A short antenna and camera mast is bolted to the outside of a 1.5 mm steel end plate on a tracked robot. People will grab it. A stiffener is wanted behind the plate.

Datum: the middle of the mast's foot.
- The foot has four M8 bolts on a 64 mm square. They are turned from outside, and the inside is out of reach.
- Antenna and camera cables come through the middle in a grommet for a 25 mm hole.
- The box floor is 81.5 mm below the datum, the top rim 140 mm above it. Both can be welded to.
- Load: 200 N in any horizontal direction, 444 mm above the datum.
- An electronics panel leaves 23 mm of depth behind the plate; the side wall is 66 mm away.
- One per robot, 30 a year.

A pull of 200 N at 444 mm is 89 N m on a plate only 1.5 mm thick. I pass it to floor and rim, which are 221.5 mm apart, with an upright channel of that length. It is S235, 3 mm thick, laser-cut and bent twice.

The rim reacts with 200 x 525.5 / 221.5 = 474 N, the floor with 274. At the upper bolts, 108 mm below the rim, the moment is 51 N m. A channel 100 mm wide and 18 deep takes that at about 100 MPa, with the bolt holes deducted. The 18 mm stays inside the 23 mm in front of the panel.

The bolt holes are 10.5 mm for the collars of M8 weld nuts, and a 25 mm hole in the middle passes the grommet. Higher up, where the moment falls towards the rim, a 56 x 70 window saves weight.

The model, in CadQuery:

```python
"""Mast backing. A channel inside the rear plate, from floor to rim; the foot's middle is its origin."""

import cadquery as cq

THIN = 1.5
MEDIUM = 3
FRAME_Z = 230
TUBE_H = 40
FLOOR_Z = FRAME_Z + TUBE_H
BAY_Z = FLOOR_Z + THIN
WALL_TOP = 493
CONDUIT_D = 25
WELD_NUT = {8: (14, 6.5, 10.5, 0.9), 10: (17, 8, 12.5, 1.15)}  # DIN 929: flats, height, hole for the collar, collar
FOOT_Z = 353
FOOT_PITCH = 64
MAST_BACKING = (100, 18)


t, (width, height) = MEDIUM, MAST_BACKING
length = WALL_TOP - BAY_Z
bottom = BAY_Z - FOOT_Z

# The channel, bent with inside radius t
inside = (
    cq.Workplane("XY", origin=(0, bottom, t))
    .box(width - 2 * t, length, height, centered=(True, False, False))
    .edges("|Y and <Z")
    .fillet(t)
)
backing = (
    cq.Workplane("XY", origin=(0, bottom, 0))
    .box(width, length, height, centered=(True, False, False))
    .edges("|Y and <Z")
    .fillet(2 * t)
    .cut(inside)
)

# Weld nuts, conduit and window
nut_holes = (
    cq.Workplane("XY")
    .rarray(FOOT_PITCH, FOOT_PITCH, 2, 2)
    .circle(WELD_NUT[8][2] / 2)
    .extrude(t)
)
conduit = cq.Workplane("XY").circle(CONDUIT_D / 2).extrude(t)
window = cq.Workplane("XY").center(0, 90).rect(56, 70).extrude(t).edges("|Z").fillet(12)

result = backing.cut(nut_holes).cut(conduit).cut(window)
```
